A spring contact hangs out of the underside of a lid, over wet gels. Its pocket has to stay dry, and a worn contact must be quick to reach without tools for the seal. We need 12,000 of these seals a year.

Datum is the point where the contact's blade leaves the lid's underside. The blade is 11 mm wide and 0.3 mm thick. It moves up and down by 1.3 mm with only 2 N/mm behind it, so the seal mustn't hold it back much, and it sways a little.

The pocket is 3.5 mm deep and 34 mm wide. It reaches 11.5 mm outward from the blade, and inward 6 mm in the middle and 3 mm at the corners. A notch 18 mm wide runs out to 15 mm. Below the lid there is 10 mm of room, within a trough 20 mm wide. Buffer and alcohol both get here.

Soft silicone can grip both the pocket and a moving blade, and it stands buffer and alcohol. The seal is compression-moulded, parted at the hidden face.

It follows the pocket's outline, 0.5 mm larger all round, so it holds by its own squeeze and needs no screws. At 3.5 mm thick it ends flush with the lid.

A full-thickness block would stiffen a spring of only 2 N/mm. So the middle is hollowed from the hidden side, over 15 x 7 mm, to a skin 0.6 mm thick that gives as the blade moves. The slit in this skin is 10.8 x 0.2 mm, slightly smaller than the blade, and closes round it.

To pull the seal out, a tab 14 mm wide and 4 mm thick hangs down 7 mm near the outer edge. It fits inside the trough and leaves 3 mm below it. The tab's end is rounded by 1 mm.

The model, in CadQuery:

```python
"""Contact seal. The origin is where the contact's blade leaves the seal."""

import cadquery as cq

DRAFT = 1
SEAL_W, SEAL_Y, SEAL_T, SEAL_TAB_W = 34, (106, 123.5, 127), 3.5, 18
CONTACT_T = 0.3
CONTACT_W = 11
BLADE_Y = 112


def oblong(width, height, r):
    return cq.Sketch().rect(width, height).vertices().fillet(r)


def seal_outline(grow=0):
    near, far, tab = (y - BLADE_Y for y in SEAL_Y)
    half, tab_half = SEAL_W / 2 + grow, SEAL_TAB_W / 2 + grow
    right = [(half, near + 3 - grow), (half, far + grow), (tab_half, far + grow), (tab_half, tab + grow)]
    return [(0, near - 1 - grow)] + right + [(-x, y) for x, y in right[::-1]]


grow = 0.5
far = SEAL_Y[1] - BLADE_Y

seal = (
    cq.Workplane("XY")
    .polyline(seal_outline(grow))
    .close()
    .extrude(SEAL_T)
    .edges("|Z")
    .edges("<Y")
    .fillet(40 + grow)
    .edges("|Z")
    .edges("<X or >X")
    .fillet(3 + grow)
)

# pull tab
pull_tab = (
    cq.Workplane("XY", origin=(0, far - 2, 0))
    .placeSketch(oblong(14, 4, 1.9))
    .extrude(-7, taper=DRAFT)
)
seal = seal.union(pull_tab).faces("<Z").edges().fillet(1)

# a diaphragm lets the blade sway
diaphragm = (
    cq.Workplane("XY", origin=(0, -CONTACT_T / 2, SEAL_T))
    .placeSketch(oblong(CONTACT_W + 4, 7, 2))
    .extrude(0.6 - SEAL_T, taper=DRAFT)
)

# its slit grips the blade
slit = cq.Workplane("XY", origin=(0, -CONTACT_T / 2, 0)).box(
    CONTACT_W - 0.2, CONTACT_T - 0.1, SEAL_T, centered=(True, True, False)
)

result = seal.cut(diaphragm).cut(slit)
```
